The site's power cables enter a generator set's canopy through a low slot in its wall. The slot must be closed round them against rain, dust and noise.

Measure from the middle of the opening's lower edge.

- The opening is 345 mm wide. Rubber edging 2 mm thick lines its floor and sides.
- A removable cover closes it from 86 mm upward. This part is held by the cover's flat back, which starts 88 mm up.
- Eight cables of about 26 mm pass in pairs, 21 and 59 mm up, at 133 and 63 mm left and at 7 and 77 mm right. An earth cable passes 133 mm right, 59 mm up.
- The cover must come off with the cables connected.
- Outdoors for years, in sun and rain.
- Yearly need: 200.

Sun and ozone would crack natural rubber or nitrile, so the curtain is EPDM. It is cut from 3 mm sheet with a simple knife die, and glued to the cover.

Five slits, one for each pair of cables and one for the earth, run up from the lower edge. As they are open below, the curtain lifts off with the cover while the cables stay connected. Each slit is 3 mm wide and reaches 82 mm up, 10 mm above the top of the upper cables. The flaps between them are 53 to 67 mm wide; they bend aside for a cable and lie against it.

The sheet is 337 mm wide and starts 4 mm above the opening's edge. That leaves 2 mm to the rubber edging at the floor and at each side, so it hangs freely without a wide gap.

Its top is 121 mm up, which gives a band of about 33 mm for the glue on the cover's flat back.

CAD program (FreeCAD, mm):

```python
"""Cable curtain. Slit rubber that hangs from the cover, and closes round the site's cables."""

import FreeCAD as App
import Part
from FreeCAD import Vector


def block(x0, x1, y0, y1, z0, z1):
    """A box between its limits."""
    return Part.makeBox(abs(x1 - x0), abs(y1 - y0), abs(z1 - z0), Vector(min(x0, x1), min(y0, y1), min(z0, z1)))


PHASE_PITCH = 70
PHASES = [(k - 1.5) * PHASE_PITCH for k in range(4)]  # L1, L2, L3, N
FLAP_X = 422
FLAP_W = 345
EARTH_PITCH = 56
DROP_X = FLAP_X - EARTH_PITCH / 2
SITE_WAYS = [DROP_X - FLAP_X + u for u in (*PHASES, PHASES[-1] + EARTH_PITCH)]  # L1, L2, L3, N, PE
TRIM_T = 2
SLOT_H = 86

half = FLAP_W / 2 - 2 * TRIM_T
curtain = block(-half, half, 2 * TRIM_T, SLOT_H + 35, 0, -3)
for u in SITE_WAYS:
    curtain = curtain.cut(block(u - 1.5, u + 1.5, 0, SLOT_H - 4, 0, -3))

result = curtain
Part.show(result)
```
